This upright carries one side of a hood on a loader's carriage, and a valve manifold of 0.8 kg. Heights count from the carriage's top, lengths from the middle of the pedestal that it is fixed to, whose face is 60 mm wide and 52 high with M6 threads at heights 12 and 40. The hood's floor lies at 284, with M5 screws at −53 and +17, 5 mm out from the pedestal's face; the manifold's M4 screws sit at +22 and +72, at heights 88 and 180. A motor with its plugs passes through from +32 to +92, up to 79 high; another drive begins at +110, and the hood's back is at −73. Half of some 3 kg on top is the part's share, and an end stop can jolt it sideways at 215 m/s². Build rate: 120 a year.

The motor in the way decides the outline. The plate stands on a leg from −71 to +30, and above 80 mm it widens to +105, which gives the manifold its whole seat and keeps 5 mm from the other drive.

The jolt bends the leg across its thickness. 320 N from the top, 170 N from the valves and 250 N from the plate's own 1.2 kg make about 125 N·m at the upper pedestal screw. With 10 mm of 6061 that is some 80 MPa, and the screw is pulled with about 3.5 kN. A folded sheet would need extra flanges to take threads. The 10 mm plate takes the manifold's M4 directly, and M5 in its top edge for the floor.

It is milled in two set-ups, and the edge holes are drilled in a jig. Corners are rounded to 5 mm, the notch's inner one too.

The part in build123d (millimetres):

```python
"""Near side plate.

The pedestal's middle lies at x = -137. y is the height above the carriage's top, and z runs outward from the pedestal's face.
"""

from dataclasses import dataclass
from build123d import *

X, Y, Z = Vector(1, 0, 0), Vector(0, 1, 0), Vector(0, 0, 1)
CUT = Mode.SUBTRACT
PITCH = {3: 0.5, 4: 0.7, 5: 0.8, 6: 1, 8: 1.25, 10: 1.5, 20: 2.5}
CLEARANCE = {3: 3.4, 4: 4.5, 5: 5.5, 6: 6.6, 8: 9}
COUNTERBORE = {3: 6.5, 4: 8, 5: 10, 6: 11, 8: 14}
LARGEST_DRILL = 10
DRILL_POINT = 0.3
POST_W = 160
POST_TOP = 1825.5
SADDLE_T = 14.5  # saddle under the beam, ground flat from 15 mm plate after welding
BEAM_H = 80
BEAM_X, BEAM_Z = POST_W / 2, POST_TOP + SADDLE_T
BEAM_TOP = BEAM_Z + BEAM_H
Y_RANGE = (-5, 545)
CARRIAGE_Y = 245


@dataclass(frozen=True)
class Buffer:
    """A barrel-shaped elastomer end damper with a stud, and the energy that it takes within its stroke."""

    d: float
    length: float
    stroke: float
    joules: float
    stud: int

    @property
    def stud_l(self):
        return self.stud + 4


Y_BUFFER = Buffer(33, 37, 16, 65, 6)


@dataclass(frozen=True)
class Guide:
    """A profile rail and its ball block, to ISO 12090."""

    rail_w: float
    rail_h: float
    grip: float
    height: float
    width: float
    length: float
    along: float
    across: float
    screw: int


GUIDE_20 = Guide(20, 17.5, 9, 30, 44, 77.5, 36, 32, 5)
CARRIAGE_Z, CARRIAGE_T = BEAM_TOP + GUIDE_20.height, 16
CARRIAGE_TOP = CARRIAGE_Z + CARRIAGE_T
CARRIAGE_BACK = -210
RAM_L = 875
RAM_FRONT = 138
RAM_TAIL = RAM_FRONT - RAM_L
PEDESTAL_HALF = 78
PEDESTAL_WEB = 36
REAR_PEDESTAL = RAM_TAIL + Y_RANGE[1] + Y_BUFFER.length + PEDESTAL_WEB / 2
SIDE_T, SIDE_FRONT, SIDE_NOTCH, SIDE_SCREWS = 10, -32, (-107, 80), (12, 40)
HOOD_Z = 2250
HOOD_FLOOR_SCREWS = (-190, -120)
VALVES_AT = (-79, 2100)
VALVES_BASE = 12
VALVES_SCREWS = ((-36, 14), 46)


@dataclass
class Holes:
    """Like holes, drilled from the face that looks along `way`."""

    at: list
    way: Vector
    d: float
    depth: float
    blind: bool = False
    pitch: float = 0
    thread: float = 0
    sink_d: float = 0
    sink: float = 0
    cone: float = 0
    fit: bool = False


def both(size):
    return (-size, size)


def grid(*axes):
    xs, ys, zs = (a if hasattr(a, "__iter__") else (a,) for a in axes)
    return [Vector(x, y, z) for x in xs for y in ys for z in zs]


def frame(at, z_dir, x_dir=None):
    return Plane(origin=at, x_dir=x_dir, z_dir=z_dir).location


def point(place, at=(0, 0, 0)):
    return (place * Pos(Vector(at))).position


def clear(at, way, m, depth, sink=0):
    """Clearance holes, with a counterbore `sink` deep."""
    return Holes(at, way, CLEARANCE[m], depth, sink_d=COUNTERBORE[m] if sink else 0, sink=sink)


def tapped(at, way, m, depth, pitch=None):
    return Holes(at, way, m, depth, pitch=pitch or PITCH[m], thread=depth)


def tapped_blind(at, way, m, thread, spare=3):
    return Holes(at, way, m, thread + spare * PITCH[m], blind=True, pitch=PITCH[m], thread=thread)


def drill(table):
    """Cuts a table of holes into the part that is being built."""
    for h in table.values():
        r, root = h.d / 2, (h.d - h.pitch) / 2
        if h.sink:
            mouth = [(h.sink_d / 2, 0), (h.sink_d / 2, -h.sink), (r, -h.sink)]
        else:
            mouth = [(h.cone / 2, 0), (r, r - h.cone / 2)] if h.cone else [(r, 0)]
        end = [(r, -h.thread), (root, -h.thread), (root, -h.depth)] if 0 < h.thread < h.depth else [(r, -h.depth)]
        tip = DRILL_POINT * h.d if h.blind and not h.pitch and h.d <= LARGEST_DRILL else 0
        with Locations(*(frame(p, h.way) for p in h.at)):
            add(Solid.revolve(half_section([(0, 0), *mouth, *end, (0, -h.depth - tip)]), 360, Axis.Z), mode=CUT)


def polygon(points, plane=Plane.XY):
    return Face(Wire.make_polygon([plane.from_local_coords(p) for p in points]))


def half_section(points):
    """Points (radius, z), to revolve about z."""
    return polygon(points, Plane.XZ)


def carried(holes, places, onto, lift=0):
    """Where the holes of pieces at `places` come out on the piece at `onto`."""
    return [point(onto.inverse() * place, p - holes.way * (holes.depth - lift)) for place in places for p in holes.at]


CAR = Pos(BEAM_X, CARRIAGE_Y, 0)
NEAR_SIDE, FAR_SIDE = (CAR * frame((0, y, CARRIAGE_TOP), -Y, X) for y in (-PEDESTAL_HALF, PEDESTAL_HALF + SIDE_T))
VALVES = CAR * frame((VALVES_AT[0], -PEDESTAL_HALF - SIDE_T, VALVES_AT[1]), -Y, X)
VALVES_HOLES = {"screws": clear(grid(VALVES_SCREWS[0], both(VALVES_SCREWS[1]), VALVES_BASE), Z, 4, VALVES_BASE)}
SIDE_H = HOOD_Z - CARRIAGE_TOP
SIDE_HOLES = {
    "pedestal": clear(grid(REAR_PEDESTAL, SIDE_SCREWS, SIDE_T), Z, 6, SIDE_T),
    "hood floor": tapped_blind(grid(HOOD_FLOOR_SCREWS, SIDE_H, SIDE_T / 2), Y, 5, 10),
}
NEAR_SIDE_HOLES = {**SIDE_HOLES, "valves": tapped(carried(VALVES_HOLES["screws"], [VALVES], NEAR_SIDE), Z, 4, SIDE_T)}
holes = NEAR_SIDE_HOLES

x, z = SIDE_NOTCH
with BuildPart() as plate:
    with BuildSketch() as outline:
        Polygon((CARRIAGE_BACK + 2, 0), (x, 0), (x, z), (SIDE_FRONT, z), (SIDE_FRONT, SIDE_H), (CARRIAGE_BACK + 2, SIDE_H), align=None)
        fillet(outline.vertices(), 5)
    extrude(amount=SIDE_T)
    drill(holes)

result = plate.part
```
